Between a robot's wrist body and its tool drive sits one ring-shaped part that holds motor and reducer in line. Heights are measured from the wrist body's front face, positive toward the tool.

- Wrist body: 66 mm bore, 5.5 mm deep; twelve M3 threads on a 78 mm circle; outside diameter 86 mm.
- Motor, from behind: mounting face at −5, pilot 30 mm, four M4 screws on a 46 mm circle, frame 40 mm square. An O-ring of 34 × 1.5 mm seals its face.
- Reducer, from the front: rear face at +4, housing 62 mm across, with an O-ring of 47 × 1.5 mm in that face. Ten M3 screws on a 56 mm circle come from behind and pass through the housing into a clamp ring.
- The clamp ring's rear face is at +24.2. Inside it, a lip 3 mm thick bears on the housing at +27, and the ten screws thread through that lip.
- Peak tool torque: 23 N m.
- The joint must stay tight under water jets.
- Yearly need: 400.

Motor and reducer must share one axis, so their seats and the pilot to the wrist are turned, from 6061 bar.

A web 9 mm thick separates the motor's face from the reducer's. In front of it a 62 mm bore holds the housing over 20 mm. The web's rear 5 mm form the 65.96 mm pilot that enters the wrist.

The motor's M4 holes lie under the reducer's O-ring, so they must not break through. They are tapped 7 mm deep, and their flat-bottomed core holes end at 8.1 mm, which leaves 0.9 mm of metal. That is the part's delicate spot.

The ten reducer screws sit in counterbores 5 mm deep at the back, below the pilot's end face. The twelve wrist screws go in from the front, with their heads seated 8.5 mm below the front face. Their counterbores cut into the 2.5 mm edge chamfer and scallop it. At 23 N m each of the twelve passes only 23 / 0.039 / 12 = 49 N.

The joint to the wrist has no O-ring, so the ring's flange is bedded in anaerobic flange sealant. The same sealant must go under the heads of the ten reducer screws: their holes lie outside the reducer's O-ring, and would let water through to the motor.

The part in build123d (millimetres):

```python
"""Wrist ring. Carries the J6 motor behind and the J6 reducer in front.
z points toward the tool; the wrist body's front face, from which the brief measures heights, lies at z = 56."""

from collections import namedtuple
from build123d import *

LEAD_IN = 0.5
PITCH = {3: 0.5, 4: 0.7, 5: 0.8, 6: 1, 8: 1.25, 10: 1.5, 20: 1.5}
CLEAR = {3: 3.4, 4: 4.5, 5: 5.5, 6: 6.6, 10: 11}
SLIP = 0.04  # a pilot is so much smaller than its bore
WRIST_RING_D = 86
WRIST_FRONT = 56
WRIST_RING_END = 80
WRIST_PCD, WRIST_SCREWS, WRIST_RING_EDGE = 78, 12, 2.5  # the counterbores scallop the ring's chamfer
WRIST_PILOT = 66
WRIST_SCREW_SEAT = 71.5
J6_MOTOR_FACE, J6_SEAT, J6_MOTOR_SEAL, J6_SCREW_LENGTH = 51, 60, 34, 30
J6_SEAT_FLOOR = 0.9  # the core holes of the motor's screws end flat, so far behind the face on which the reducer's O-ring seals
SEAL_LIP_T = 3
Servo = namedtuple("Servo", "watts torque rpm frame pilot pcd screw flange shaft reach key length grams")  # rpm: at most
SERVO_100 = Servo(100, 0.32, 7000, 40, 30, 46, 4, 6, 8, 25, 3, 95, 640)
Flat = namedtuple("Flat", "size ratio rated peak od length pcd count screw cavity seal out_seal recess wave shaft out_d out_t out_pcd out_count out_screw nose grams rollers tilt", defaults=[None, None])  # seal, out_seal: the O-rings in its two faces; rollers: their circle and diameter
FLAT_17 = Flat(17, 80, 19, 29, 62, 26.5, 56, 10, 3, 44, None, 16, 4.5, 7, 8, 38, 12.5, 27, 8, 4, "686", (280, 125, 55), (42.5, 3.8), 64)
FLAT_17_TOOL = FLAT_17._replace(ratio=50, rated=18, peak=23, seal=47, out_seal=18, nose=None)
OUT_PROUD = 3.5
CORD, GROOVE_W, GROOVE_DEPTH = 1.5, 2.1, 1.15  # O-rings
FLIP = Rot(180, 0, 0)


def ring(place, pcd, count, start=0):
    return [place * Rot(0, 0, start + 360 * k / count) * Pos(pcd / 2, 0) for k in range(count)]


def layer(face, below, above, place=Location()):
    return place * Pos(0, 0, -below) * Solid.extrude(face, (0, 0, below + above))


def turned(profile, place=Location()):
    """A body of revolution from (radius, z) corners."""
    with BuildPart() as body:
        with BuildSketch(Plane.XZ):
            Polygon(*profile, align=None)
        revolve(axis=Axis.Z)
    return place * body.part


def posts(places, d, above, below):
    return [place * Pos(0, 0, -below) * Solid.make_cylinder(d / 2, above + below) for place in places]


Cut = namedtuple("Cut", "kind places d depth note more", defaults=[0])


def cutter(cut):
    """tap, drill: a plain hole. sink: a flat seat, cleared "more" above; back: the same, cut from behind; pocket: the same, with a face for d.
    seat: a bore with its lead-in. cone: a countersink. A tap with "more" has a flat-bottomed core hole of that depth."""
    if cut.kind == "pocket":
        return layer(cut.d, cut.depth, cut.more)
    r = cut.d / 2
    if cut.kind == "seat":
        return turned([(0, 0.5), (r + LEAD_IN + 0.5, 0.5), (r, -LEAD_IN), (r, -cut.depth), (0, -cut.depth)])
    if cut.kind == "cone":
        return turned([(0, 0.3), (r + 0.3, 0.3), (0, -r)])
    if cut.kind == "tap" and cut.more:
        core = r - PITCH[cut.d] / 2
        return turned([(0, 0.5), (r, 0.5), (r, -cut.depth), (core, -cut.depth), (core, -cut.more), (0, -cut.more)])
    return posts([Pos()], cut.d, cut.more if cut.kind in ("sink", "back") else 0.5, cut.depth)[0]


def machine(cuts):
    """Takes a table's features out of the part that is being built."""
    for kinds in (("sink", "back"), ("pocket",), ("seat", "cone"), ("tap", "drill")):
        if tools := [place * tool for cut in cuts if cut.kind in kinds for tool in [cutter(cut)] for place in cut.places]:
            add(tools, mode=Mode.SUBTRACT)


def broken(corners, size=LEAD_IN):
    """A profile in which the corners that carry a third figure are chamfered."""
    out = []
    for k, corner in enumerate(corners):
        p = Vector(*corner[:2])
        ends = [p + (Vector(*corners[i % len(corners)][:2]) - p).normalized() * size * corner[2] for i in (k - 1, k + 1)] if len(corner) > 2 else [p]
        out += [(round(e.X, 3), round(e.Y, 3)) for e in ends]
    return out


J6_OUTPUT = J6_SEAT + FLAT_17_TOOL.length
J6_CLAMP = J6_OUTPUT - OUT_PROUD
SEAL_LIP = J6_CLAMP + SEAL_LIP_T
J6_SCREW_SEAT = SEAL_LIP - J6_SCREW_LENGTH
WRIST_RING_PROFILE = broken([(SERVO_100.pilot / 2, J6_MOTOR_FACE, 1), ((WRIST_PILOT - SLIP) / 2, J6_MOTOR_FACE, 1), ((WRIST_PILOT - SLIP) / 2, WRIST_FRONT), (WRIST_RING_D / 2, WRIST_FRONT, 1),
                             (WRIST_RING_D / 2, WRIST_RING_END, WRIST_RING_EDGE / LEAD_IN), (FLAT_17_TOOL.od / 2, WRIST_RING_END, 1), (FLAT_17_TOOL.od / 2, J6_SEAT), (SERVO_100.pilot / 2, J6_SEAT)])
WRIST_RING_SCREWS = ring(Pos(0, 0, WRIST_SCREW_SEAT), WRIST_PCD, WRIST_SCREWS)
J6_HOUSING_SCREWS = ring(Pos(0, 0, J6_SCREW_SEAT) * FLIP, FLAT_17_TOOL.pcd, FLAT_17_TOOL.count, 180 / FLAT_17_TOOL.count)  # from behind, through the housing into the clamp ring
WRIST_RING_CUTS = [Cut("sink", WRIST_RING_SCREWS, 6, 0, "counterbores", WRIST_RING_END - WRIST_SCREW_SEAT + 0.5), Cut("drill", WRIST_RING_SCREWS, CLEAR[3], WRIST_SCREW_SEAT - WRIST_FRONT + 0.1, "screw holes"),
                   Cut("sink", J6_HOUSING_SCREWS, 6, 0, "counterbores", J6_SCREW_SEAT - J6_MOTOR_FACE + 0.5), Cut("drill", J6_HOUSING_SCREWS, CLEAR[3], J6_SEAT - J6_SCREW_SEAT + 0.1, "J6 reducer screws"),
                   Cut("tap", ring(Pos(0, 0, J6_MOTOR_FACE) * FLIP, SERVO_100.pcd, 4, 45), 4, 7, "J6 motor screws", J6_SEAT - J6_SEAT_FLOOR - J6_MOTOR_FACE),
                   Cut("pocket", [Pos(0, 0, J6_MOTOR_FACE) * FLIP], (Circle((J6_MOTOR_SEAL + CORD + GROOVE_W) / 2) - Circle((J6_MOTOR_SEAL + CORD - GROOVE_W) / 2)).face(), GROOVE_DEPTH, "groove for the O-ring", 0.5)]
profile = WRIST_RING_PROFILE
cuts = WRIST_RING_CUTS

with BuildPart() as piece:
    with BuildSketch(Plane.XZ):
        Polygon(*profile, align=None)
    revolve(axis=Axis.Z)
    machine(cuts)

result = piece.part
```
